The cap covers a vacuum transmitter's electronics. Heights are from the base's band, on which it stops; angles run from the zero screw, with the cable at 90°.

- Spigot: 43.9 mm across, 10 mm high. O-ring, 1.5 mm cord, in a 42.3 mm groove at 2.5 mm. Snap groove 42.9 mm across, upper edge at 6.3 mm. Keyways 2 mm wide, from 5 mm up, at 60, 200 and 300°.
- Clamp ring and board: 42.8 mm across, up to 30.6 mm, with 4 mm notches at the keyways.
- Cable: 5.8 mm, at 39.5 mm. Its boot needs a 9 mm hole in a 1.5 mm wall and a 12.5 mm flat. A bar with two 2.9 × 9.5 mm tapping screws, 11.6 mm apart and 14.5 mm off axis, squeezes the jacket to 4.8 mm. Pull 30 N.
- Zero screw: at 39.2 mm, behind a plugged 2.6 mm hole.
- IP44, 0 to 60 °C, 2,000 a year; the maker can prise it off.

Catches, ribs, bosses and seats in one piece call for moulding, and 2,000 a year carries the tool. Acetal is springy enough for the catches to strip off the core and snap on again. Walls are 1.8 mm with 1° of draft.

Three catches, 43.1 mm across, bite 0.4 mm and clear the board by 0.3 mm on the diameter. The bore squeezes the O-ring by 20%, and a mouth flared to 45.7 mm leads it in. Two 6 × 1 mm slots in the rim, below the seal, take a screwdriver.

Three ribs with pointed feet run down into the keyways, so the cap fits one way and a twist goes into the base.

Two bosses hang from the roof with a rib between them for the cable bar. If the bar took all 30 N, each boss would see 15 × 8.9 = 134 Nmm, about 8 MPa.

Slides form the two side holes. The roof is gabled, with a bead on its ridge and a rib up the front.

The model, in build123d:

```python
"""Cap."""

from math import radians, tan
from build123d import *

BAND_Z = 24
BAND_H = 11.5
EDGE = 0.2  # broken edges
RIM_Z = BAND_Z + BAND_H
SPIGOT_D = 43.9
SNAP_Z = 41.8
SNAP_FLAT = 0.4
HOOK, RAMP = 45, 25  # degrees to the axis of the upper and lower flanks of groove and catch
KEY_ANGLES = (60, 200, 300)
CAP_D, CAP_H, ROOF_PITCH, CAP_FILLET, DRAFT = 48.4, 48.8, 10, 1.2, 1
WALL, RIB_DRAFT = 1.8, 0.6
RIB_D, RIB_Y, RIB_H = 4.8, -22.4, 47.8
RIDGE_D, RIDGE_L, RIDGE_PROUD = 1.4, 44, 0.25
CATCH_D, CATCH_ANGLES, CATCH_ARC = 43.1, (30, 150, 270), 24
PRY_W, PRY_H = 6, 1  # a screwdriver's slot under each rear catch
FLARE_D, FLARE = 45.7, 1.4  # leads the mouth over its O-ring
KEY_W, KEY_R, KEY_H = 1.4, 20.6, 5.3  # ribs that pass a twist into the base, and turn the zero hole to the trimmer
KEY_TIP_W, KEY_TIP = 0.6, 1
ENTRY_Y, ENTRY_H, ENTRY_D, ENTRY_SEAT_D, ENTRY_WALL = 22.4, 39.5, 9, 12.5, 1.5  # hole and flat seat of the boot
ZERO_H = 39.2
ZERO_HOLE_D = 2.6  # in line with the zero trimmer's side screw
ZERO_X = CAP_D / 2 - ZERO_H * tan(radians(DRAFT))
ENTRY = Location((0, ENTRY_Y, ENTRY_H), (DRAFT - 90, 0, 90))
ZERO = Location((ZERO_X, 0, ZERO_H), (0, 90 - DRAFT, 0))
GRIP_Y = 14.5
GRIP_GAP = 4.8
SADDLE_T = 1.2
BOSS_X, BOSS_D, PILOT_D, PILOT = 5.8, 5.4, 2.3, 8.7
BOSS_H = ENTRY_H - GRIP_GAP / 2
UP = (Align.CENTER, Align.CENTER, Align.MIN)
DOWN = (Align.CENTER, Align.CENTER, Align.MAX)
BOSSES = [(side * BOSS_X, GRIP_Y) for side in (-1, 1)]


def snap_section(root_d, outer_d):
    """Corners of the snap groove or of a catch, from the top down, at their heights on the base."""
    root, outer = root_d / 2, outer_d / 2
    top = SNAP_Z - (SPIGOT_D / 2 - root) / tan(radians(HOOK))
    return [(outer, top + (outer - root) / tan(radians(HOOK))), (root, top), (root, top - SNAP_FLAT),
            (outer, top - SNAP_FLAT - (outer - root) / tan(radians(RAMP)))]


def gabled(diameter, height, radius):
    """A drafted round under a gable roof, with its eaves rounded."""
    fall = diameter * tan(radians(ROOF_PITCH))
    with BuildPart() as body:
        Cone(diameter / 2, diameter / 2 - 2 * height * tan(radians(DRAFT)), 2 * height, rotation=(0, 0, 90), align=UP)
        with BuildSketch(Plane.XZ):
            Polygon((-diameter, 0), (diameter, 0), (diameter, height - fall), (0, height), (-diameter, height - fall), align=None)
        extrude(amount=diameter, both=True, mode=Mode.INTERSECT)
        fillet(body.edges().filter_by(GeomType.ELLIPSE), radius)
    return body.part


def cap_outside():
    with BuildPart() as outside:
        add(gabled(CAP_D, CAP_H, CAP_FILLET))
        with Locations((0, RIB_Y)):  # rib up the front
            Cone(RIB_D / 2, RIB_D / 2 - RIB_H * tan(radians(RIB_DRAFT)), RIB_H, align=UP)
        with BuildSketch(Plane.XZ):  # bead along the ridge
            with Locations((0, CAP_H + RIDGE_PROUD - RIDGE_D / 2)):
                Circle(RIDGE_D / 2)
        extrude(amount=RIDGE_L / 2, both=True)
    return outside.part


def cap_key():
    spread = CAP_H * tan(radians(RIB_DRAFT))
    with BuildPart() as key:  # pointed at its foot
        for height, radius, width in ((0, KEY_R + KEY_TIP / 2, KEY_TIP_W), (KEY_TIP, KEY_R, KEY_W),
                                      (CAP_H, KEY_R - spread, KEY_W + 2 * spread)):
            with BuildSketch(Plane.XY.offset(KEY_H + height)), Locations((radius, 0)):
                Rectangle(CAP_D / 2 - radius, width, align=(Align.MIN, Align.CENTER))
        loft(ruled=True)
    return key.part


def cable_saddle():
    with BuildPart() as saddle:  # two bosses that hang from the roof, and the rib between them
        with BuildSketch(Plane.XY.offset(BOSS_H)), Locations(*BOSSES):
            Circle(BOSS_D / 2)
        with BuildSketch(Plane.XY.offset(BOSS_H + GRIP_GAP)), Locations((0, GRIP_Y)):
            Rectangle(2 * BOSS_X, SADDLE_T)
        extrude(amount=CAP_H - BOSS_H, taper=-RIB_DRAFT)
        with BuildSketch(Plane.XY.offset(BOSS_H)), Locations(*BOSSES):
            Circle(PILOT_D / 2)
        extrude(amount=PILOT, mode=Mode.SUBTRACT)
    return saddle.part


def cap_inside():
    bore = CAP_D / 2 - WALL
    with BuildPart() as inside:
        add(gabled(2 * bore, CAP_H - WALL, WALL / 2))
        with Locations(ENTRY * Pos(ENTRY_SEAT_D / 2 + ENTRY_WALL, 0, -ENTRY_WALL)):  # flat behind the cable entry, up to the roof
            Box(CAP_H, CAP_D, WALL, align=(Align.MAX, Align.CENTER, Align.MIN), mode=Mode.SUBTRACT)
        Cone(FLARE_D / 2, bore - EDGE, FLARE, align=UP)
        add([cable_saddle(), *[Rot(Z=angle) * cap_key() for angle in KEY_ANGLES]], mode=Mode.SUBTRACT)
        for angle in CATCH_ANGLES:
            with BuildSketch(Plane.XZ.rotated((0, 0, angle - CATCH_ARC / 2))), Locations((0, -RIM_Z)):
                Polygon(*snap_section(CATCH_D, 2 * bore), align=None)
            revolve(revolution_arc=CATCH_ARC, mode=Mode.SUBTRACT)
    return inside.part


def pry_slots():
    with BuildPart() as slots:
        with Locations(*[Rot(Z=angle) * Pos(CAP_D / 2, 0) for angle in CATCH_ANGLES[:2]]):
            Box(3 * WALL, PRY_W, PRY_H, align=UP)
    return slots.part


def entry_cut():
    with BuildPart() as cut:
        Cylinder(ENTRY_SEAT_D / 2, CAP_D / 2, align=UP)
        Cylinder(ENTRY_D / 2, ENTRY_WALL, align=DOWN)
    return ENTRY * cut.part


def zero_cut():
    with BuildPart() as cut:
        with Locations((0, 0, -2 * WALL)):
            Cylinder(ZERO_HOLE_D / 2, CAP_D / 2, align=UP)
    return ZERO * cut.part


with BuildPart() as cap:
    add(cap_outside())
    add([cap_inside(), pry_slots(), entry_cut(), zero_cut()], mode=Mode.SUBTRACT)

result = cap.part
```
